A scrap drawer slides in a steel channel under a cutting bed. Two runners carry its tray; design one.

Datum: the channel floor's upper face, the drawer's centre line, and the inner face of the side panel through which the drawer comes out.

1. The runner lies on the floor, 201 mm from the centre line. The floor is 1.52 mm sheet and begins 1 mm behind the panel. A frame beam carries it from 22 mm to 86 mm behind the panel.
2. The shut tray reaches 1638 mm in from the panel and needs support all the way.
3. Two stop screws hang 14.8 mm below the tray's underside, 150 mm either side of the centre line. They must clear the floor. The tray may ride up to 21 mm above it.
4. With the drawer pulled out 1100 mm and full, each runner takes 230 N at its outer end.
5. Sharp offcuts and dust fall in. 600 runners a year.

The stop screws set the height. They hang 14.8 mm below the tray, so a 19.05 mm square tube leaves them 4.3 mm above the floor and stays under the 21 mm limit.

The tube is S235 with a 1.5 mm wall, close to the floor sheet's thickness, so the two weld together easily. Once welded down, it stiffens the thin floor along its length. The 230 N at the outer end acts 21 mm beyond the beam under the floor. That bends the tube with 4.9 N m, or about 9 N/mm² even without the floor's help, so a thicker wall gains nothing.

It is 1637 mm long, from the channel's outer end to the shut tray's inner end. The tray therefore never drops off an edge as it is pushed home. A plain steel top is enough for a drawer moved by hand, and it has no rollers or tracks for dust to jam. Two saw cuts make the piece.

The model, in CadQuery:

```python
"""Drawer runner. The origin lies on the tube's axis, 948.08 mm in from the panel's inner face; x points away from the panel, z up."""

import cadquery as cq

SHEET = 1.52
TUBE_CORNER = 1.5
HALF_WIDTH = 975
FRAME_X = HALF_WIDTH - SHEET - 47.625  # from the machine's middle to the frame's outer face
SKIN_BRACKET = (22.225, 31.75)
SKIN_X = FRAME_X + SKIN_BRACKET[0]
TRAY_END = 690
RUNNER = 19.05
RUNNER_WALL = 1.5
TUNNEL_END = SKIN_X - 1

bore = (
    cq.Workplane("YZ", origin=(-TUNNEL_END, 0, 0))
    .rect(RUNNER - 2 * RUNNER_WALL, RUNNER - 2 * RUNNER_WALL)
    .extrude(TUNNEL_END + TRAY_END)
    .edges("|X")
    .fillet((TUBE_CORNER - 1) * RUNNER_WALL)
)

result = (
    cq.Workplane("YZ", origin=(-TUNNEL_END, 0, 0))
    .rect(RUNNER, RUNNER)
    .extrude(TUNNEL_END + TRAY_END)
    .edges("|X")
    .fillet(TUBE_CORNER * RUNNER_WALL)
    .cut(bore)
)
```
